The rear of a robot's shoulder joint is open for access to its drive board, and this part closes it. The opening's rim slopes 20°, rising toward the arm; take the point where it crosses the joint axis as datum. The outline is 95 mm in radius toward the arm and swells to 117 mm on the far side. A foam gasket, 2 mm thick when pressed, lies on the rim. Inside, four pillars with M4 threads stand on a 92 mm circle and end 62 mm above the datum, and leads reach 80 mm from the axis up to a height of 55 mm, and up to 64 mm within 73 mm of the axis. People work beside the arm, so it should have no sharp edges and should survive knocks. It must help keep out dust and splashes (IP54). 600 are needed a year.

The shape is a deep, egg-shaped shell with screw bosses, needed 600 times a year in one colour. That suits an injection mould, and PC-ABS takes knocks. The shell is 3 mm thick.

The mould opens along the joint axis, so the sides lean 1.5°. The sloping rim follows the housing, 2 mm off it for the gasket. A 14 mm chamfer with rounded edges breaks the outer corner, and still clears the leads. A raised oval, 2 mm high, tops the shell.

Four bosses come down onto the pillars, so the screws pull against metal and not against the rim. Each has a 2 mm floor at the bottom of a 7.8 mm well, which takes an M4 head and a bonded washer below the surface. The washer seals the hole. The boss wall is 1.8 mm, thinner than the shell, to limit sink marks, and the well tapers so that its core pin draws.

The model, in build123d:

```python
"""Shoulder cap, in the joint's frame: z runs along the joint axis, and the brief's datum is at z = 178.
The joint's branch, toward the arm, points along +x.
"""

import math
from functools import cache
from types import SimpleNamespace as Sizes
from build123d import *

PITCH = {2: 0.4, 3: 0.5, 4: 0.7, 5: 0.8, 6: 1, 8: 1.25, 10: 1.5, 12: 1.75, 16: 2}
CLEARANCE = {2: 2.4, 3: 3.4, 4: 4.5, 5: 5.5, 6: 6.6, 8: 9, 10: 11, 12: 13.5}
CAP_HEAD = {2: 3.8, 3: 5.5, 4: 7, 5: 8.5, 6: 10, 8: 13, 10: 16, 12: 18}
SUNK_HEAD = 2.24  # x d, ISO 10642
BOND = 0.1
CAP_SLANT, CAP_DRAFT, CAP_CROWN = 20, 1.5, 2
EGG_TIP = 0.85
FOAM_FITTED = 2
BAND = 1.5
BOARD = 1.6
PILLAR_ANGLES = (45, 135, 225, 315)
LARGE = Sizes(
    name="Large", bearing="6907", bearing_size=(17.5, 27.5, 10), seal=(17, 26, 7), nose_seal=(14, 20, 7), spring=(1, 0.6, 2.5), lip=3,
    shaft_bore=12, cam_seat=15, rotor_seat=20.5, collar=22, brake_seat=16, ring_seat=15,
    tube=(8.5, 11), tube_bearing="6704", tube_bearing_size=(10, 13.5, 4), bush=(7.5, 9, 11.5, 1),
    brake=(23, 47, 22), brake_hub=38, brake_disc=30, brake_screw=(4, 30, 36),
    ring=(24, 7), track=2.5, ring_screw=(3, 4), head=(40, 18), head_screw=(3, 12, 33, 5.5),
    pillar=4, pillar_r=46, pillars=(38, 12, 8), stud=10, sink=Sizes(lid=6, skirt=12, screw=12), stand_off=3,
    board=(72, 14, 52), bridges=[(-20, 22.5), (-35, 0), (-20, -22.5)], gap_pad=(15, 22), rack=(1.5, 15, 21, 8),
    supply=(39, 7.5), phase_r=50, port_r=50, thermistor_r=56, tube_plug=(0, 31), branch_plug=(45, -21), input_plug=(-14, 51), outlet=(15, 38), lug=(16, 10),
    core=5.8, control=3, phase=4.2, signal=2, slot=17, lane=73, loop_r=76, lead_slot=20, lead_slit=8,
    grams=Sizes(bearing=(30, 45), tube_bearing=(2.5, 3.5), brake=(820, 20, 68), ring=35, head=9))
SMALL = Sizes(
    name="Small", bearing="6805", bearing_size=(12.5, 18.5, 7), seal=(12, 16, 4), nose_seal=(9, 13, 4), spring=(0.8, 0.4, 2), lip=2.2,
    shaft_bore=7.5, cam_seat=10, rotor_seat=14, collar=15, brake_seat=11, ring_seat=10,
    tube=(5, 7), tube_bearing="6701", tube_bearing_size=(6, 9, 4), bush=(4.5, 6.5, 7.5, 0.5),
    brake=(16, 31, 14), brake_hub=26, brake_disc=20, brake_screw=(3, 20, 24.5),
    ring=(15, 5), track=2, ring_screw=(2, 3), head=(26.5, 12), head_screw=(2, 10, 22.5, 3.5),
    pillar=3, pillar_r=28, pillars=(26, 8, 6), stud=8, sink=Sizes(lid=4.5, skirt=8, screw=10), stand_off=2.5,
    board=(42, 7, 35), bridges=[(-11.5, 13.5), (-24.5, 0), (-11.5, -13.5)], gap_pad=(8, 12), rack=(1, 9, 13, 6),
    supply=(23, 9), phase_r=34, port_r=34, thermistor_r=35.5, tube_plug=(3, 18), branch_plug=(29, -19.5), input_plug=(-4, 36.5), outlet=None, lug=(10, 7),
    core=2.9, control=2.6, phase=2.2, signal=1.5, slot=11, lane=43, loop_r=43, lead_slot=12, lead_slit=5,
    grams=Sizes(bearing=(9, 13), tube_bearing=(1.3, 1.8), brake=(200, 8, 19), ring=11, head=4))
SHOULDER = Sizes(
    name="Shoulder", kit=LARGE, barrel=95, bulge=22, seam=90, branch_z=96, branch=120.5, top=152, rim=82, edge=14, band=24,
    wall=6, front=14, web=20, pad=3, cap_wall=3, sleeve=6, seam_screw=(6, 16, 12), seam_pin=(5, 12),
    gear=50, ratio=160, gear_r=85, gear_end=78, pitch_r=63.5, cam=18, race=(71, 28), tilt=1550, pilot=(68, 5), cord=1.5,
    gear_screw=(8, 70, 75, 12), gear_pin=(6, 28, 6), out_screw=(10, 25, 53, 8), out_pilot=44, out_disc=12, out_hollow=62,
    flange=7, can_flange=7, can_r=65, stator=(37.5, 60, 48, 7), can_end=170, watts=2200, motor_torque=8, torque_constant=0.165, winding=0.016, brake_torque=9,
    rated=980, peak=1200, grams=Sizes(gear=(2730, 1730, 2570, 370, 1410), stator=2240, rotor=790))
ELBOW = Sizes(
    name="Elbow", kit=LARGE, barrel=85, bulge=18, seam=76, branch_z=84, branch=108.5, top=140, rim=68, edge=14, band=19,
    wall=5, front=12, web=17, pad=3, cap_wall=3, sleeve=5, seam_screw=(5, 16, 12), seam_pin=(4, 10),
    gear=40, ratio=120, gear_r=67.5, gear_end=64, pitch_r=51, cam=15, race=(50, 18), tilt=660, pilot=(54.5, 5), cord=1.5,
    gear_screw=(6, 60, 60, 12), gear_pin=(5, 24, 5), out_screw=(8, 20, 40, 8), out_pilot=33, out_disc=9, out_hollow=50,
    flange=7, can_flange=6, can_r=51.5, stator=(29.5, 47, 39, 7), can_end=146, watts=1300, motor_torque=4.3, torque_constant=0.15, winding=0.04, brake_torque=7,
    rated=400, peak=550, grams=Sizes(gear=(1640, 930, 800, 240, 740), stator=1150, rotor=320))
WRIST = Sizes(
    name="Wrist", kit=SMALL, barrel=51, bulge=9, seam=44, branch_z=54, branch=80.5, top=100, rim=38, edge=6, band=16,
    wall=4, front=9, web=13, pad=2.5, cap_wall=2.5, sleeve=3.5, seam_screw=(4, 10, 10), seam_pin=(3, 8),
    gear=25, ratio=160, gear_r=42.5, gear_end=45, pitch_r=32, cam=11, race=(30, 13), tilt=180, pilot=(34, 4), cord=1,
    gear_screw=(4, 45, 37.5, 12), gear_pin=(3, 16, 3), out_screw=(6, 16, 20.5, 8), out_pilot=14.5, out_disc=7, out_hollow=26.5,
    flange=5, can_flange=4, can_r=32.5, stator=(19.5, 30, 23, 4), can_end=98, watts=500, motor_torque=1.1, torque_constant=0.092, winding=0.16, brake_torque=1.6,
    rated=135, peak=180, grams=Sizes(gear=(480, 290, 220, 90, 210), stator=290, rotor=90))
JOINT_SIZES = (SHOULDER, ELBOW, WRIST)
for j in JOINT_SIZES:  # the stack along z, and the radii that follow from the sizes above
    k, j.reducer, j.brake = j.kit, j.name, j.name
    j.nose = max(j.seam + 1, j.gear_r + 5)
    j.socket, j.spigot = j.seam - BAND - j.sleeve, j.band - 2
    j.seam_thread, j.pin_depth = j.seam_screw[1] - j.sleeve + 0.3 + 2 * PITCH[j.seam_screw[0]], j.seam_pin[1] - j.sleeve + 0.8
    j.seam_sink = SUNK_HEAD * j.seam_screw[0] + 0.6
    j.branch_bore, j.gear_seat, j.web_bore = j.socket - 3.5, j.gear_r + 1, j.can_r + 0.5
    j.nose_seal_z = j.race[1] - 3 - k.nose_seal[2]
    j.shaft_z = j.nose_seal_z - 2
    j.seal_z = j.gear_end - j.pilot[1]
    j.cam_end = j.seal_z - 2
    j.cam_z = j.cam_end - j.cam
    j.bearing_z = j.seal_z + k.seal[2] + 2
    j.rotor_z = j.bearing_z + k.bearing_size[2]
    j.can_z = j.gear_end + j.flange
    j.web_z = j.can_z + j.can_flange
    j.web_end = j.web_z + j.web
    j.stator_seat, j.tube_z = j.stator[1] + BOND, -j.out_disc
    j.spring_z = j.can_end - k.lip - k.spring[0]
    j.wall_z = j.spring_z - k.bearing_size[2]
    j.stack_end = j.wall_z - 2 - j.stator[3]
    j.stack_z = j.stack_end - j.stator[2]
    j.brake_end = j.can_end + k.brake[2]
    j.shaft_end = j.brake_end + 0.5 + k.ring[1]
    j.ring_z = j.shaft_end + 1
    j.lid_z = j.can_end + k.pillars[0]
    j.lid_end = j.lid_z + k.sink.lid
    j.tube_end = j.lid_end + 0.5
    j.board_z = j.lid_end + k.stand_off
    j.rack_z = j.board_z + BOARD + k.pillars[1]
    j.boss_z = j.rack_z + k.rack[0] + k.pillars[2]
    j.cap_end = j.branch_z + j.top
CAP_FLOOR = 2
Y = Vector(0, 1, 0)


def chamfered(points):
    """A polygon whose corners (a, b, c) are broken by c."""
    out = []
    for before, point, after in zip([points[-1], *points], points, [*points[1:], points[0]]):
        corner = Vector(*point[:2])
        if len(point) == 2:
            out.append(point)
        else:
            out += [tuple(corner + (Vector(*other[:2]) - corner).normalized() * point[2])[:2] for other in (before, after)]
    return out


def outline(points, plane=Plane.XY):
    """A polygon whose corners (a, b, r) are rounded by r."""
    with BuildSketch(plane) as sketch:
        with BuildLine():
            Polyline(*[p[:2] for p in points], close=True)
        make_face()
        for a, b, radius in (p for p in points if len(p) == 3):
            fillet(sketch.vertices().sort_by_distance((a, b, 0))[0], radius)
    return sketch.sketch


def turned(points, mode=Mode.ADD):
    """Revolves a half section (radius, z) about z."""
    return revolve(outline(chamfered(points), Plane.XZ), Axis.Z, mode=mode)


def circle(radius, z, angles, down=False):
    """Places on a bolt circle, looking up or down."""
    return [Rot(0, 0, a) * Pos(radius, 0, z) * Rot(180 * down, 0, 0) for a in angles]


SIZE = {j.name: j for j in (*JOINT_SIZES, LARGE, SMALL)}


def egg(j, inset=0, z=0, plane=Plane.XY, stretch=1):
    """A barrel's outline: round toward the branch, swelling into an egg away from it."""
    tip = EGG_TIP * j.barrel
    back = j.bulge + j.barrel - tip
    flank = (back ** 2 - (j.barrel - tip) ** 2) / (2 * (j.barrel - tip))
    r, small, way = j.barrel - inset, tip - inset, Vector(-back, flank).normalized()
    meet = Vector(-back, 0) + way * small
    middle = Vector(0, -flank) + (way + Y).normalized() * (r + flank)
    arcs = [[(0, -r), (r, 0), (0, r)], [(0, r), (middle.X, middle.Y), (meet.X, meet.Y)],
            [(meet.X, meet.Y), (-back - small, 0), (meet.X, -meet.Y)], [(meet.X, -meet.Y), (middle.X, -middle.Y), (0, -r)]]
    with BuildSketch(plane.offset(z)) as sketch:
        with BuildLine():
            for arc in arcs:
                ThreePointArc(*[(x * stretch, y) for x, y in arc])
        make_face()
    return sketch.sketch


def rim_plane(j):
    slant = math.radians(CAP_SLANT)
    return Plane(origin=(0, 0, j.branch_z + j.rim), x_dir=(math.cos(slant), 0, math.sin(slant)), z_dir=(-math.sin(slant), 0, math.cos(slant)))


def cap_foot(j):
    """The height of the housing rim's lowest point; the cap ends about 2 above it."""
    return j.branch_z + j.rim - (j.barrel + j.bulge) * math.tan(math.radians(CAP_SLANT))


@cache
def cap_skin(size, wall=0):
    """A cap's outer body or, with a wall, its room: drafted side, wide chamfer, raised oval."""
    j = SIZE[size]
    foot, deck = cap_foot(j) - 2 - wall, j.cap_end - CAP_CROWN - wall
    lean = math.tan(math.radians(CAP_DRAFT))
    with BuildPart() as body:
        extrude(egg(j, wall - (2 + wall) * lean, foot), deck - foot, taper=CAP_DRAFT)
        chamfer(body.edges().group_by(Axis.Z)[-1], j.edge - 0.6 * wall)
        fillet(body.edges().filter_by_position(Axis.Z, deck - j.edge - 1, deck + 1).filter_by(GeomType.CIRCLE), max(0.6 * j.edge - wall, 1))
        extrude(egg(j, (deck - foot) * lean + 1.4 * j.edge + wall / 2, deck), CAP_CROWN, taper=45)
    return body.part


def pillars(k, z):
    return circle(k.pillar_r, z, PILLAR_ANGLES)


@cache
def cap_details(size):
    """A screw boss, and the well that it is cored by"""
    j = SIZE[size]
    d, seat = j.kit.pillar, j.boss_z + CAP_FLOOR
    well, lean, ceiling = CAP_HEAD[d] / 2 + 0.4, 0.3, j.cap_end - j.cap_wall
    with BuildPart() as boss:
        revolve(outline([(0, j.boss_z), (well + 1.8, j.boss_z), (well + 1.8 + lean, ceiling, 0.8), (well + 3.5, ceiling), (well + 3.5, ceiling + 1), (0, ceiling + 1)], Plane.XZ), Axis.Z)
    with BuildPart() as core:
        turned([(0, j.boss_z), (CLEARANCE[d] / 2, j.boss_z), (CLEARANCE[d] / 2 + 0.05, seat), (well, seat), (well + lean, j.cap_end + 1), (0, j.cap_end + 1)])
    return boss.part, core.part


@cache
def cap(size):
    j = SIZE[size]
    boss, well = cap_details(size)
    with BuildPart() as body:
        add(cap_skin(size))
        add(cap_skin(size, j.cap_wall), mode=Mode.SUBTRACT)
        split(bisect_by=rim_plane(j).offset(FOAM_FITTED), keep=Keep.TOP)
        with Locations(*pillars(j.kit, 0)):
            add(boss)
            add(well, mode=Mode.SUBTRACT)
    return body.part


result = cap('Shoulder')
```
